This part closes the foot of a wafer robot's lift housing and carries the lift drive. Sizes in mm; x = y = 0 is the drum's axis, y points rearward, z = 0 is the part's upper face.
- Mounting plate: face at y=−94.5, 184 wide; M4 clearance holes at x=±60 and ±84, 4 mm dowels at x=±72, all at z=−4.
- Passing vertically: drum, 132 across; carriage, x=±40, between drum and plate; 6 mm hose at x=−44.5 by the plate; cylinder, 21 across, at (−76.5,−53); its 4 mm hose at (−67,−41).
- Covers: 225×217 inside, R16.5.
- Bearing block: M4 at (78±9,−50.5±6), 3 mm dowels at (78,−50.5±11); belt pull 134 N upward at y=−44.
- Motor bracket: M4 at (78±14,50), dowels at (78±7.5,50).
- Post: M4 at (±35,72.5); the wafer's static drains from it through this part to the mounting plate.
- Manifold: M4 at (−86,76.5), (−67,91.5); 12 mm fitting at (−57.5,84); exhaust at (−95.5,89.6).
- M8 bulkhead at (−60,55.5); D-sub at (0,93), posts ±23.5; M3 clip at (−86.5,−12).
- 100 a year.

Nearly everything here is a hole position in one plane, so I mill the part from 6061-T6 plate and anodise it. The coating insulates, so the post's seat, the seats of its two screws below and the front edge are masked: the static drains through them. It is 8 mm thick: the M4 threads and 4 mm dowels enter the front edge at mid-height and keep 2 mm of metal above and below.

The drum gets a round opening with 3 mm of clearance. In front of it the deck is open from x = −51 to 44, which lets the carriage and the hose pass and leaves a limb on each side against the mounting plate. The belt's 134 N acts 50.5 mm from that plate. Over 48 mm of edge, 8 mm thick, this bends the right limb with about 13 MPa, even if the rear post gives no help.

The outline is 0.3 mm smaller than the covers on every side. The cylinder has 1 mm of room, so the deck catches it if its tail is knocked. Dowel holes for both drive brackets go right through and are reamed from one side, which keeps the shaft line true.

The model, in CadQuery:

```python
"""Bottom deck."""

import math
import cadquery as cq

PITCH = {4: 0.7}
CLEARANCE = {4: 4.5}
CAP_SUNK = {4: 4.5}
PIN_PRESS = 0.02
COVER_W = 228
COVER_R = 18
COVER_D = 220
SHEET = 1.5
DIMPLE_H = 2
PLATE_T = 12
PLATE_W = 184
DECK_T = 8
DECK_PLAY = 0.3
DECK_SPAN = 144
DECK_GAP = 3
DECK_NOTCH = (-51, 44)
POST_T = 8
COVER_SPACER = 30
DECK_PAIR = 24
POST_SPAN = 70
DECK_CORNER = 3.2
CYLINDER_GAP = 1
PLATE_Y = -COVER_D / 2 + SHEET + DIMPLE_H
PLATE_BACK = PLATE_Y + PLATE_T
POST_BACK = -PLATE_Y - COVER_SPACER
POST_AT = (0, POST_BACK - POST_T / 2)
SOCKET_AT = (0, 93)
SOCKET_HOLES = 47
SOCKET_CUT = (42, 12)
JACK_M = 3
VACUUM_INLET_AT, VACUUM_INLET_M, AIR_HOLE, EXHAUST_HOLE = (-60, 55.5), 8, 14, 5
DRIVE_X = 78
MOTOR_Y = 54
CHEEK_T = 8
BRAKE_Y = -66
BEARING_SPAN = 39
BRACKET_PINS = 15
BRACKET_SPAN = 28
BLOCK_PINS = 22
BLOCK_ACROSS = 18
BLOCK_ALONG = 12
BLOCK_L = BEARING_SPAN - CHEEK_T
CYLINDER_AT = (-76.5, -53)
CYLINDER_D = 21
VENT_ANGLE = 52
MANIFOLD_AT = (-76.5, 84)
VALVE_PITCH = 19
EXHAUST_Y = 5.6
MANIFOLD_SPAN = 15
HOSE_CLIP_Y = -12
CLIP_REACH = 9
CLIP_M = 3
AIR_INLET_AT = (MANIFOLD_AT[0] + VALVE_PITCH, MANIFOLD_AT[1])
EXHAUST_AT = (MANIFOLD_AT[0] - VALVE_PITCH, MANIFOLD_AT[1] + EXHAUST_Y)
DECK_CLIP_AT = (MANIFOLD_AT[0] - VALVE_PITCH + CLIP_REACH, HOSE_CLIP_Y)
BEARING_BLOCK_AT = (DRIVE_X, BRAKE_Y + BLOCK_L / 2)
MOTOR_BRACKET_AT = (DRIVE_X, MOTOR_Y - CHEEK_T / 2)
DRUM_D = 132
DRUM_R = DRUM_D / 2

DECK_SCREW_M, DECK_SCREW_L = 4, 16
DECK_DOWEL_D, DECK_DOWEL_L, DECK_DOWEL_PROUD = 4, 12, 4
BLOCK_DOWEL_D = 3


def at(point):
    """A workplane on the deck's underside, centred on a point."""
    return cq.Workplane("XY", origin=(point[0], point[1], 0))


def rounded(width, depth, radius, centre):
    return at(centre).rect(width, depth).extrude(DECK_T).edges("|Z").fillet(radius)


def stepped_hole(x, d, depth, drill_d, drill_depth):
    """A blind hole into the deck's front edge, with the drill's end below it."""
    return (
        cq.Workplane("XY", origin=(x, PLATE_BACK, DECK_T / 2))
        .polyline([
            (0, 0),
            (d / 2, 0),
            (d / 2, depth),
            (drill_d / 2, depth),
            (drill_d / 2, drill_depth),
            (0, drill_depth + 0.3 * drill_d),
        ])
        .close()
        .revolve(360, (0, 0, 0), (0, 1, 0))
    )


def thread(x, m, reach):
    """A blind tapped hole for a screw that goes in by reach."""
    depth = math.ceil(2 * (reach + 1.5 * PITCH[m])) / 2
    return stepped_hole(x, m, depth, m - PITCH[m], depth + 2 * PITCH[m])


def reaming_drill(d):
    return math.floor(10 * d - 0.99) / 10


def reamed(x, d, depth):
    """A blind reamed hole, with the drill's end below it."""
    return stepped_hole(x, d, depth, reaming_drill(d), depth + 1)


# outline
inset = SHEET + DECK_PLAY
vent = math.radians(VENT_ANGLE)
vent_at = (
    CYLINDER_AT[0] + math.cos(vent) * CYLINDER_D / 2,
    CYLINDER_AT[1] + math.sin(vent) * CYLINDER_D / 2,
)
deck = (
    rounded(COVER_W - 2 * inset, COVER_D - 2 * inset, COVER_R - inset, (0, 0))
    .cut(at((0, 0)).circle(DRUM_R + DECK_GAP).extrude(DECK_T))
    .cut(rounded(PLATE_W + 7, COVER_D, DECK_CORNER, (0, PLATE_BACK - COVER_D / 2)))
    .cut(
        at((sum(DECK_NOTCH) / 2, -COVER_D / 2))
        .rect(DECK_NOTCH[1] - DECK_NOTCH[0], COVER_D)
        .extrude(DECK_T)
    )
    # takes a knock on the cylinder's tail
    .cut(at(CYLINDER_AT).circle(CYLINDER_D / 2 + CYLINDER_GAP).extrude(DECK_T))
    .cut(at(vent_at).slot2D(10 + 7, 7, VENT_ANGLE).extrude(DECK_T))
    .cut(rounded(*SOCKET_CUT, DECK_CORNER, SOCKET_AT))
)

# air
deck = (
    deck
    .cut(at(AIR_INLET_AT).circle(AIR_HOLE / 2).extrude(DECK_T))
    .cut(at(EXHAUST_AT).circle(EXHAUST_HOLE / 2).extrude(DECK_T))
    .cut(at(VACUUM_INLET_AT).circle(VACUUM_INLET_M / 2).extrude(DECK_T))
)

# dowels of the bearing block and the motor bracket
pin_r = (BLOCK_DOWEL_D - PIN_PRESS) / 2
deck = (
    deck
    .cut(at(BEARING_BLOCK_AT).rarray(1, BLOCK_PINS, 1, 2).circle(pin_r).extrude(DECK_T))
    .cut(at(MOTOR_BRACKET_AT).rarray(BRACKET_PINS, 1, 2, 1).circle(pin_r).extrude(DECK_T))
)

# clearance holes: posts, manifold, motor bracket, bearing block
screw_r = CLEARANCE[4] / 2
manifold_screws = [(s * VALVE_PITCH / 2, s * MANIFOLD_SPAN / 2) for s in (-1, 1)]
deck = (
    deck
    .cut(at(POST_AT).rarray(POST_SPAN, 1, 2, 1).circle(screw_r).extrude(DECK_T))
    .cut(at(MANIFOLD_AT).pushPoints(manifold_screws).circle(screw_r).extrude(DECK_T))
    .cut(at(MOTOR_BRACKET_AT).rarray(BRACKET_SPAN, 1, 2, 1).circle(screw_r).extrude(DECK_T))
    .cut(at(BEARING_BLOCK_AT).rarray(BLOCK_ACROSS, BLOCK_ALONG, 2, 2).circle(screw_r).extrude(DECK_T))
)

# dowels and screws of the front plate
for x in (-DECK_SPAN / 2, DECK_SPAN / 2):
    deck = deck.cut(reamed(x, DECK_DOWEL_D - PIN_PRESS, DECK_DOWEL_L - DECK_DOWEL_PROUD + 1))
    for side in (-1, 1):
        grip = PLATE_T - CAP_SUNK[DECK_SCREW_M]
        deck = deck.cut(thread(x + side * DECK_PAIR / 2, DECK_SCREW_M, DECK_SCREW_L - grip))

# tapped through: jack posts and hose clip
deck = (
    deck
    .cut(at(SOCKET_AT).rarray(SOCKET_HOLES, 1, 2, 1).circle(JACK_M / 2).extrude(DECK_T))
    .cut(at(DECK_CLIP_AT).circle(CLIP_M / 2).extrude(DECK_T))
)

result = deck
```
